This panel closes the back of a 640 mm wide laboratory autoclave cabinet; 600 a year. Datum: x from the centreline, z from the floor, in mm.

- Base top z 85, deck underside z 853. Side panels start 75.5 forward of the rear face.
- Screws: base x 0, ±220, 17 in from the face; deck x ±245, 14 in.
- Castor screws below: x ±267, 11 in. Earth stud M5: x −100, 15 in.
- Drain fittings, 25.4 across corners, pass through at (0, 215), (150, 108.5).
- Threads: M16 (−245, 725), M12 (−265, 795), M22 (−150, 450).
- Two 8 thick hinge plates, x ±214, z 760 to 838; the panel slides on over them.
- Hatch 460 × 260 about (0, 607), screws x 0, ±150, z 486 and 728.
- Other screws: x 0, ±170, z 755; x −278, z 623 and 648.
- Fan air outlet: 8,000 mm² or more, below z 400, gaps under 6.
- Wiped with ethanol.

Most openings are set by what passes through, so the free choices are the sheet, its edges and the air outlet. I use 1.2 mm DC01, laser-cut, bent and powder-coated. A cutting program needs no press tool for this many holes.

The sides wrap forward 75 mm round 12 mm outside corners, leaving 0.5 mm to each side panel. They stiffen the sheet and put the joints on the cabinet's sides. Lips 25 mm deep at top and bottom take the deck and base screws. The corners are relieved so that the lips and wings bend freely.

The drain holes are 33 mm. The hinge slots are 11 × 83 mm, so the panel passes over the plates' full height. The hatch window is 424 × 224 mm, which leaves 18 mm of overlap all round.

Air leaves through 32 slots of 60 × 5 mm. Each has about 295 mm², so together they give 9,400 mm².

The part in FreeCAD (millimetres):

```python
"""Rear panel. Its outer face lies on y = 0, with wings and lips toward -y; z is from the floor."""

import FreeCAD as App
import Part
from FreeCAD import Vector
import math

HALF, FRONT, REAR, CORNER = 320, -345, 310, 12
FLOOR = 85
PANEL_TOP = 853
SKIN = 1.2
BRACKET = 1.5
WING = 75
LIP = 25
CASTORS = [(x, y) for x in (-288, 288) for y in (FRONT + 32, REAR - 32)]
CASTOR_PITCH = 42
CASTOR_HOLES = [(x, y) for x in (-CASTOR_PITCH / 2, CASTOR_PITCH / 2) for y in (-CASTOR_PITCH / 2, CASTOR_PITCH / 2)]
FOOT_IN, DECK_IN = 17, 14  # screw lines, in from the panels' faces
END_FEET = (-220, 0, 220)
END_TOPS = (-245, 245)
HATCH, HATCH_Z, HATCH_LAP = (460, 260), 607, 18
HATCH_SCREWS = [(x, HATCH_Z + s * (HATCH[1] - HATCH_LAP) / 2) for s in (-1, 1) for x in (-150, 0, 150)]
DRAIN_Z = 215
HINGE_Z = 820
ARM_X = 222
ARM_T = 8
BUSH_FLANGE = (34, 4)
CHEEK_X = ARM_X - BUSH_FLANGE[1] - ARM_T
GUARD_SCREWS = [(x, 755) for x in (-170, 0, 170)]
TANK = (212, 76, 500)
TANK_X = 186
TANK_Z = FLOOR + BRACKET
TANK_OUTLET = Vector(-36, TANK[1] / 2, 22)
PANEL_STUD = (100, 15)
GLAND = (-245, 725)
ETHERNET = (-150, 450)
LID_GLAND = (-265, 795)
HOOK = (-278, 668)


def strip(width, depth, t, r=None):
    """The U section of bent sheet, from its outside size and inner radius: its back on y = 0, legs toward +y."""
    r = r or t
    R = r + t
    x, c, k = width / 2, width / 2 - R, math.sqrt(0.5)

    def line(a, b):
        return Part.LineSegment(Vector(*a), Vector(*b)).toShape()

    def bend(a, side, radius, b):
        middle = Vector(side * (c + radius * k), R - radius * k)
        return Part.Arc(Vector(*a), middle, Vector(*b)).toShape()

    return Part.Face(Part.Wire([
        line((-x, depth), (-x, R)),
        bend((-x, R), -1, R, (-c, 0)),
        line((-c, 0), (c, 0)),
        bend((c, 0), 1, R, (x, R)),
        line((x, R), (x, depth)),
        line((x, depth), (x - t, depth)),
        line((x - t, depth), (x - t, R)),
        bend((x - t, R), 1, r, (c, t)),
        line((c, t), (-c, t)),
        bend((-c, t), -1, r, (t - x, R)),
        line((t - x, R), (t - x, depth)),
        line((t - x, depth), (-x, depth)),
    ]))


def end_panel():
    """The front or rear panel before its openings: its face on y = 0, wings and lips toward +y."""
    lip_half = HALF - CORNER - 3
    height = PANEL_TOP - FLOOR
    panel = strip(2 * HALF, WING, SKIN, CORNER - SKIN).extrude(Vector(0, 0, height))
    panel.translate(Vector(0, 0, FLOOR))
    panel = panel.cut([
        Part.makeBox(2 * lip_half + 4, 10, 8, Vector(-lip_half - 2, -5, z - 4)) for z in (FLOOR, PANEL_TOP)
    ])  # bend reliefs

    lips = strip(height, LIP, SKIN).extrude(Vector(0, 0, 2 * lip_half))
    lips.Placement = App.Placement(
        Vector(-lip_half, 0, (FLOOR + PANEL_TOP) / 2), App.Rotation(Vector(0, 1, 0), 90)
    )
    panel = panel.fuse(lips).removeSplitter()

    drills = [Part.makeCylinder(1.6, 10, Vector(x, FOOT_IN, FLOOR - 5)) for x in END_FEET]
    drills += [Part.makeCylinder(1.6, 10, Vector(x, DECK_IN, PANEL_TOP - 5)) for x in END_TOPS]
    drills += [
        Part.makeCylinder(3.5, 6, Vector(x + dx, y + dy - FRONT, FLOOR - 3))
        for x, y in CASTORS
        for dx, dy in CASTOR_HOLES
    ]  # over the castor screws
    drills.append(Part.makeCylinder(2.5, 10, Vector(*PANEL_STUD, FLOOR - 5)))
    return panel.cut(drills)


def slot(x, z, length, width):
    """A cutter for a level slot through the skin, centred on (x, z)."""
    r = width / 2
    c = length / 2 - r
    a, b = Vector(x - c, 0, z - r), Vector(x + c, 0, z - r)
    d, e = Vector(x + c, 0, z + r), Vector(x - c, 0, z + r)
    outline = Part.Wire([
        Part.LineSegment(a, b).toShape(),
        Part.Arc(b, Vector(x + c + r, 0, z), d).toShape(),
        Part.LineSegment(d, e).toShape(),
        Part.Arc(e, Vector(x - c - r, 0, z), a).toShape(),
    ])
    return Part.Face(outline).extrude(Vector(0, -SKIN, 0))


holes = [((0, DRAIN_Z), 33), ((TANK_X + TANK_OUTLET.x, TANK_Z + TANK_OUTLET.z), 33), (GLAND, 16.2), (LID_GLAND, 12.2), (ETHERNET, 22.2)]
holes += [(spot, 3.2) for spot in GUARD_SCREWS + HATCH_SCREWS + [(HOOK[0], HOOK[1] - z) for z in (20, 45)]]

panel = end_panel().rotated(Vector(0, 0, 0), Vector(0, 0, 1), 180)

openings = [Part.makeCylinder(d / 2, SKIN, Vector(x, 0, z), Vector(0, -1, 0)) for (x, z), d in holes]
for x in (-CHEEK_X - ARM_T / 2, CHEEK_X + ARM_T / 2):
    openings.append(Part.makeBox(ARM_T + 3, SKIN, 83, Vector(x - (ARM_T + 3) / 2, -SKIN, HINGE_Z - 21 - 83 / 2)))
for i in range(4):
    for j in range(8):
        openings.append(slot(-100 + 70 * (i - 1.5), 330 + 14 * (j - 3.5), 60, 5))

width, height = (size - 2 * HATCH_LAP for size in HATCH)
hatch = Part.makeBox(width, SKIN, height, Vector(-width / 2, -SKIN, HATCH_Z - height / 2))
openings.append(hatch.makeFillet(10, [e for e in hatch.Edges if abs(e.BoundBox.YLength - SKIN) < 0.01]))

result = panel.cut(openings).removeSplitter()
Part.show(result)
```
